An AGV's driven and steered wheel needs a tread.

- Rim: steel, 158 mm outside and 62 mm wide, centred on the wheel's mid-plane.
- The axle is 100 mm above the floor.
- Standing arms pass on both sides, 32.5 mm from the mid-plane.
- Load 3.3 kN, briefly 7 kN on bumps. Peak torque 180 N m, both ways, so the grip must reach 0.55. The wheel also turns on the spot under full load.
- Concrete floors with dust, and damp from scrubbing machines; up to 1.5 m/s.
- It must not creep on the rim.
- Quantity: 300 a year.

Grip decides the material. Natural rubber gives more than 0.55 on dry concrete. On a damp floor it should hold better than harder polyurethane, which must be tested; the price is faster wear.

The tyre is pressed and cured directly on the rim. At the bond's radius of 79 mm, 180 N m pulls with 2.3 kN. Most of this passes just above the floor contact, not round the whole rim. Pressed in by about 3 mm, the tyre touches the floor over some 50 mm, so the bond there sees up to 2,300 / (50 × 58) = 0.8 MPa. A sound bond of rubber to steel bears several MPa, so nothing else is needed against creep.

The rubber is 21 mm thick and 58 mm wide. That leaves 3.5 mm to each arm for bulging under load, and 2 mm of bare rim at each side for the mould to close on. The shoulders are rounded by 5 mm, so turning on the spot doesn't tear an edge.

Each side has 32 curved grooves that deepen to about 2.5 mm outward and lead water and dirt to the side. Their walls slope at 45°, so that the mould's four segments can draw outward. A shallow line runs round the middle.

The part in build123d (millimetres):

```python
"""Tyre."""

from build123d import *

TYRE_D, TYRE_W, TYRE_SHOULDER = 200, 58, 5
RIM_D = 158
GROOVES, GROOVE_DEPTH, GROOVE_FLOOR, GROOVE_FROM, GROOVE_SWEEP, TREAD_LINE = 32, 2.5, 0.8, 6, 8, 1
FLIP = Rot(180, 0, 0)


def half_section(*corners):
    """Half a turned section. A corner is (diameter, z), or (diameter, z, chamfer); a negative chamfer is a radius."""
    with BuildSketch(Plane.XZ) as section:
        Polygon(*[(c[0] / 2, c[1]) for c in corners], align=None)
        for d, z, size in (c for c in corners if len(c) == 3):
            corner = section.vertices().sort_by_distance((d / 2, z, 0))[0]
            chamfer(corner, size) if size > 0 else fillet(corner, -size)
    return section.sketch


def around(angle):
    return Rot(0, 0, angle)


def tread_sketch(height):
    """A tread groove's outline at a height over its floor, which rises to the tread at the groove's point."""
    length, half = TYRE_W / 2 + 1 - GROOVE_FROM, GROOVE_FLOOR / 2 + height
    rise = Vector(-GROOVE_DEPTH, 0, length).normalized()
    with BuildSketch(Plane(origin=(TYRE_D / 2 - 0.2, 0, GROOVE_FROM), x_dir=rise, z_dir=(rise.Z, 0, -rise.X)).offset(height)) as outline:
        with BuildLine():
            back, front = [ThreePointArc((length, GROOVE_SWEEP / 2 + y), (0.4 * length, GROOVE_SWEEP / 5 + y), (-height / 2, -GROOVE_SWEEP / 2 + y)) for y in (half, -half)]
            Line(back @ 0, front @ 0)
            Line(back @ 1, front @ 1)
        make_face()
    return outline.sketch


with BuildPart() as groove:
    loft([tread_sketch(0), tread_sketch(GROOVE_DEPTH + 1)], ruled=True)
with BuildPart() as tyre:
    revolve(half_section((RIM_D, -TYRE_W / 2), (TYRE_D, -TYRE_W / 2, -TYRE_SHOULDER), (TYRE_D, -TREAD_LINE), (TYRE_D - TREAD_LINE, 0), (TYRE_D, TREAD_LINE), (TYRE_D, TYRE_W / 2, -TYRE_SHOULDER), (RIM_D, TYRE_W / 2)), Axis.Z)
    with Locations(*[around(360 * k / GROOVES) * side for k in range(GROOVES) for side in (Rot(), FLIP)]):
        add(groove.part, mode=Mode.SUBTRACT)

result = tyre.part
```
